- Keeps rain out of a robot's electronics where two thin plastic covers, one above the other, meet a flat metal bulkhead.
- Mating faces: the bulkhead, 538 mm wide × 420 mm high, and the covers' rims, which follow its edge and are 2.5 mm thick. Where the covers meet, the lower one's rim laps 10 mm up inside the upper one's, with a gap of 0.5 mm between them. At the upper corners the rim runs inside the bulkhead's edge: 1 mm in from the side at 16 mm below the top, 6 mm in at 4 mm below it, and 12 mm in at the top.
- When the covers are screwed home, 3 mm remains between rims and bulkhead.
- Six screw blocks set that gap. Their feet begin 7.5 mm in from the bulkhead's side edges and must stand on bare metal.
- The covers come off for service and go back on the same seal.
- The rims are formed plastic, and not perfectly flat.
- Rain, spray and salt, −10 to 35 °C.
- 30 a year.

The blocks carry the screws' force, so the seal only has to fill an uneven 3 mm gap and spring back each time. Closed-cell EPDM sponge does this and does not soak up water.

- It is 4.5 mm thick and closes to 3 mm, a squeeze of one third. A rim that is a few tenths low still presses on it.
- The strip is 7 mm wide. That stays 0.5 mm clear of the screw blocks, and leaves 4.5 mm inside the 2.5 mm rim for covers that sit slightly inward. Where the covers lap, the two rims and their gap take 5.5 mm, and only 1.5 mm is left. At the upper corners, where the rim runs inside the bulkhead's edge, it is 1.1 mm.
- It is one closed frame, 538 × 420 mm outside, cut by laser from sheet. A strip joined at the corners would put its joints where water collects, and the joint between the two covers also lands on unbroken sponge.
- Corners have a radius of 5 mm.
- It is bonded to the bulkhead, so it stays in place when a cover comes off.

CAD program (CadQuery, mm):

```python
"""Nose gasket."""

import cadquery as cq

WHEEL_R = 125  # tyre 10 x 2.125
AXLE_FLAT = 6  # from the axis
BODY_HALF = 269
BELLY = WHEEL_R + AXLE_FLAT  # the bulkhead's lower edge, from the ground
NOSE_SEAL = 4.5
NOSE_SEAL_W = 7
NOSE_TOP = 551


def flat(width, height, thickness, corner):
    """A panel on z = 0."""
    return (
        cq.Workplane("XY")
        .rect(width, height)
        .extrude(thickness)
        .edges("|Z")
        .fillet(corner)
    )


def flat_frame(outside, inside, thickness, corner):
    return flat(*outside, thickness, corner).cut(flat(*inside, thickness, corner))


size = (2 * BODY_HALF, NOSE_TOP - BELLY)

result = flat_frame(size, [s - 2 * NOSE_SEAL_W for s in size], NOSE_SEAL, 5)
```
